Sound in this toy robot comes from the back of its head. The piece wanted is the rear half of the helmet, with the speaker inside it.

Requirements, with x from the middle, y to the rear from the joint plane and z from the floor:
- Speaker: 28 mm across, rim 1.1 mm thick, facing the rear, its front rim at y 21, centre at z 199.5. It is put in from the joint side and glued to its seat.
- Front half: meets at y = 0 with a tongue 0.9 mm high, whose outer face lies 1.05 mm inside the skin. It has two bosses with 1.8 mm pilot holes at x ±15.5, z 216.5, ending at y -5, for 2.3 × 8 mm screws.
- Ear discs at x ±32.6, z 201, with 4 mm stems and 7 mm heads, are caught in the joint.
- The body's top plate, z 172.8 to 175.6, closes round a 17 × 13 mm neck, through which wires pass.
- No opening may admit a 5 mm rod.
- A 67 N pull on the head; 200,000 pieces a year.

The speaker decides the inside. A round seat, 28.3 mm across, stands out from the back wall and ends in a ledge for the rim. That corner stays sharp, because a radius would hold the rim off its ledge. Behind it 19 holes of 2.4 mm, one in the middle and two rings of 6 and 12, let the sound out and keep a 5 mm rod away.

I mould the shell in ABS with a 1.8 mm wall. Seat, sound holes and screw tubes all lie along y, so the mould needs no slides. The two tubes reach forward to the other half's bosses. Each is open at the back as a well for screw and driver, with a 1.5 mm floor under the screw's head. The wells are 4.6 mm across at the floor, which passes the screw's 4.4 mm head and a 4 mm driver, and with 0.35° of draft a side they reach 4.9 mm at the back, so a 5 mm rod stays out. From 4.9 mm at the floor, with the ribs' 0.6°, they would end at 5.4 mm and let it in.

A rebate 1 mm deep takes the front half's tongue with 0.1 mm of play. The lower end forms half the hollow neck, with a flange under the body's plate and a flat on top of it. The ears have half holes, which close round the stems.

The model, in CadQuery:

```python
"""Head rear."""

import math
import cadquery as cq

WALL = 1.8
SHUT = 3
RIB_DRAFT = 0.6
PIN_DRAFT = 0.55
CORNER = 0.8
LIP_HIGH, LIP_INSET, LIP_PLAY = 0.9, 1.05, 0.1  # tongue on each front half, rebate in each rear half
CLEAR = 2.7
WELL, WELL_DRAFT = 4.6, 0.35  # it passes the screw's 4.4 head, and its mouth keeps a 5 mm rod out
TUBE = 7.3
FLOOR = 1.5
NECK_X, NECK_Y, NECK_FLANGE, NECK_Z = 8.5, 6.5, 11.5, (171.2, 172.8)
NECK_SEAT = 175.6
NECK_PAD = (12.2, 9)
HELMET = ((6, 175.8), (13.5, 176.5), (21.5, 180.5), (27.2, 190), (29.5, 202), (27, 215), (19.3, 225), (9.5, 230), (3, 231))
CREST_Z, CREST_R, CREST_HALF = 205.7, 28.3, 9.5
EAR_Z = 201
EAR_X = 32.6
EAR_POD = ((10.5, 32.4), (14.5, 30.4), (17.8, 26.5), (19.5, 20))  # radius, x
HEAD_SCREWS = ((15.5, 216.5, -5), (-15.5, 216.5, -5))
SPEAKER_D, SPEAKER_Y, SPEAKER_Z, SEAT_ROOT = 28, 21, 199.5, 0.35
SOUND_HOLES = ((0, 1), (4.6, 6), (9.2, 12))  # radius, count
STUD, STUD_HEAD, STUD_LONG, STUD_PLAY = 4, 7, 2.0, 0.1  # behind the ear discs


def tan(angle):
    return math.tan(math.radians(angle))


def slab(lo, hi):
    """The box between two corners."""
    return cq.Workplane(origin=lo).box(*(b - a for a, b in zip(lo, hi)), centered=False).val()


def rod(x, z, y0, y1, d, draft=0.0):
    """A round bar along y, d across at its start, that grows by the draft."""
    start, way, length = cq.Vector(x, y0, z), cq.Vector(0, 1, 0), y1 - y0
    if draft:
        return cq.Solid.makeCone(d / 2, d / 2 + length * tan(draft), length, start, way)
    return cq.Solid.makeCylinder(d / 2, length, start, way)


def prism(half, z0, z1, y0, y1, draft):
    """A block, half to each side of the middle, run along y; it grows from its start by the draft."""
    wide, high = 2 * half, z1 - z0
    grow = 2 * abs(y1 - y0) * tan(draft)
    return (
        cq.Workplane("ZX", origin=(0, y0, (z0 + z1) / 2))
        .rect(high, wide)
        .workplane(offset=y1 - y0)
        .rect(high + grow, wide + grow)
        .loft(ruled=True)
    )


def under(curve, inset):
    """Points (radius, z) that lie inset under a smooth curve through the given ones."""
    edge = cq.Edge.makeSpline([cq.Vector(*p) for p in curve])
    hand = math.copysign(1, curve[-1][1] - curve[0][1])
    spots = [(edge.positionAt(k / 16), edge.tangentAt(k / 16)) for k in range(17)]
    return [(p.x - hand * inset * t.y, p.y + hand * inset * t.x) for p, t in spots]


def inside_corners(part, shortest=0.0, turn=60):
    """The edges, so long at least, at which two faces meet in a hollow and turn by more than that angle."""
    solid = part.val()

    def hollow(edge):
        faces = edge.ancestors(solid, "Face").Faces()
        if len(faces) != 2 or edge.Length() <= shortest:
            return False
        middle = edge.positionAt(0.5)
        a, b = [face.normalAt(middle) for face in faces]
        return math.degrees(a.getAngle(b)) > turn and solid.isInside(middle + (a - b) * 0.01)

    corners = [edge for edge in solid.Edges() if hollow(edge)]
    return part.newObject(sorted(corners, key=lambda edge: -round(edge.Length(), 2)))


def between(y0, y1):
    """All that lies between two planes parallel to the seam."""
    return slab((-300, y0, -300), (300, y1, 300))


def tube(x, z, y, end=40):
    """A rear half's screw tube, which starts at y."""
    return rod(x, z, y, end, TUBE, RIB_DRAFT)


def ear_plane(x):
    """The plane through an ear's axis: its own x is the radius, its y runs out along the axis."""
    return cq.Plane(origin=(x, 0, EAR_Z), xDir=(0, -1, 0), normal=(0, 0, 1))


def stud_room():
    """The room in a seam for the stud of an ear disc."""
    neck, head = STUD / 2 + STUD_PLAY, STUD_HEAD / 2 + 0.3
    return (
        cq.Workplane(ear_plane(EAR_X))
        .polyline([
            (0, 1), (neck, 1), (neck, STUD_PLAY - STUD_LONG),
            (head, STUD_PLAY - STUD_LONG - 0.05), (head, -STUD_LONG - 2), (0, -STUD_LONG - 2),
        ])
        .close()
        .revolve(360, (0, 0, 0), (0, 1, 0))
    )


def helmet(inset):
    points = under(HELMET, inset)
    return (
        cq.Workplane(cq.Plane(origin=(0, 0, 0), xDir=(0, -1, 0), normal=(-1, 0, 0)))
        .moveTo(0, points[0][1])
        .lineTo(*points[0])
        .spline(points[1:], includeCurrent=True)
        .lineTo(0, points[-1][1])
        .close()
        .revolve(360, (0, 0, 0), (0, 1, 0))
        .val()
    )


def crest(inset):
    aside = inset * math.hypot(3, 8) / 8  # the flanks lean by 3 in 8
    root = CREST_HALF + 3 - aside
    top = CREST_HALF + inset * 3 / 8 - aside
    corners = [
        (root, CREST_R - 8), (top, CREST_R - inset), (-top, CREST_R - inset),
        (-root, CREST_R - 8), (-root, 10 + inset), (root, 10 + inset),
    ]
    outline = cq.Sketch().polygon(corners + corners[:1]).vertices(">Y").fillet(3.4 - inset)
    return (
        cq.Workplane("XZ")
        .placeSketch(outline)
        .revolve(360, (0, 0, 0), (1, 0, 0))
        .rotate((0, 0, 0), (1, 0, 0), 120)
        .translate((0, 0, CREST_Z))
        .val()
    )


def ear_pod(inset):
    points = under(EAR_POD, inset)
    return (
        cq.Workplane(ear_plane(0))
        .moveTo(0, EAR_X - inset)
        .lineTo(1.5, EAR_X - inset)
        .lineTo(points[0][0] - 0.6, EAR_X - inset - 0.18)
        .lineTo(*points[1])
        .spline(points[2:], includeCurrent=True)
        .lineTo(0, points[-1][1])
        .close()
        .revolve(360, (0, 0, 0), (0, 1, 0))
        .val()
    )


def head_skin(inset):
    pod = ear_pod(inset)
    skin = helmet(inset).fuse(crest(inset), pod, pod.mirror("YZ"))
    if inset:
        return skin
    # the roots of the crest and the ear pods
    return inside_corners(cq.Workplane(obj=skin).solids(), turn=20).fillet(CORNER).val()


def head_flush():
    """Where the seam has no lip."""
    ear = slab((25, -5, EAR_Z - 9), (40, 5, EAR_Z + 9))
    return [slab((-15, -5, 165), (15, 5, 180)), ear, ear.mirror("YZ")]


def half_shell(inside):
    """The rear half with its rebate. inside: its ribs and bosses."""
    shell = head_skin(0).cut(head_skin(WALL).cut(*inside))
    strip = between(-1, LIP_HIGH + LIP_PLAY).cut(*head_flush())
    rebate = head_skin(LIP_INSET - LIP_PLAY).intersect(strip).cut(head_skin(WALL + LIP_PLAY))
    return shell.cut(between(-100, 0), rebate).clean()


def neck():
    low, high = NECK_Z
    x, y = NECK_PAD
    stem = prism(NECK_X, low + 0.4, 177, 0, NECK_Y, -SHUT)
    flange = prism(NECK_FLANGE, low, high, 0, NECK_Y - 0.1, -PIN_DRAFT)
    pad = prism(x, NECK_SEAT, NECK_SEAT + 1.7, 0, y, -PIN_DRAFT)
    return stem.union(flange).union(pad)


def make_head_rear():
    r = SPEAKER_D / 2
    seat = (
        cq.Workplane("YZ", origin=(0, SPEAKER_Y, SPEAKER_Z))
        .polyline([(-2, r + 0.25), (-2, r + 1.35), (10, r + 1.5), (10, r - 1.9), (0, r - 1.6), (0, r + 0.15)])
        .close()
        .revolve(360, (0, 0, 0), (1, 0, 0))
        .val()
    )
    shell = cq.Workplane(obj=half_shell([seat, *(tube(*s) for s in HEAD_SCREWS)])).solids()

    # the tongue and the rebate stay sharp, and the speaker's rim lies in a sharp corner
    part = (
        inside_corners(shell, 10)
        .filter(lambda e: abs(e.positionAt(0.5).y) > LIP_HIGH + 2 * LIP_PLAY)
        .filter(lambda e: any(abs(e.positionAt(t).y - SPEAKER_Y) >= 0.01 for t in (0, 0.5, 1)))
        .fillet(SEAT_ROOT)
    )

    part = part.union(neck())
    for x, z, y in HEAD_SCREWS:
        part = part.union(tube(x, z, y, 3))
    for x, z, y in HEAD_SCREWS:
        # the room for the screw and the driver
        part = part.cut(rod(x, z, y + FLOOR, 45, WELL, WELL_DRAFT))
        part = part.cut(rod(x, z, y - 1, y + FLOOR + 1, CLEAR))

    for radius, count in SOUND_HOLES:
        holes = (
            cq.Workplane("XZ", origin=(0, SPEAKER_Y, SPEAKER_Z))
            .polarArray(radius, 0, 360, count)
            .circle(1.2)
            .extrude(-15)
        )
        part = part.cut(holes)

    bore = prism(NECK_X - 2, NECK_Z[0] - 1, 179, NECK_Y - 1.6, -3, SHUT)
    stud = stud_room()
    return part.cut(bore).cut(stud).cut(stud.mirror("YZ"))


result = make_head_rear()
```
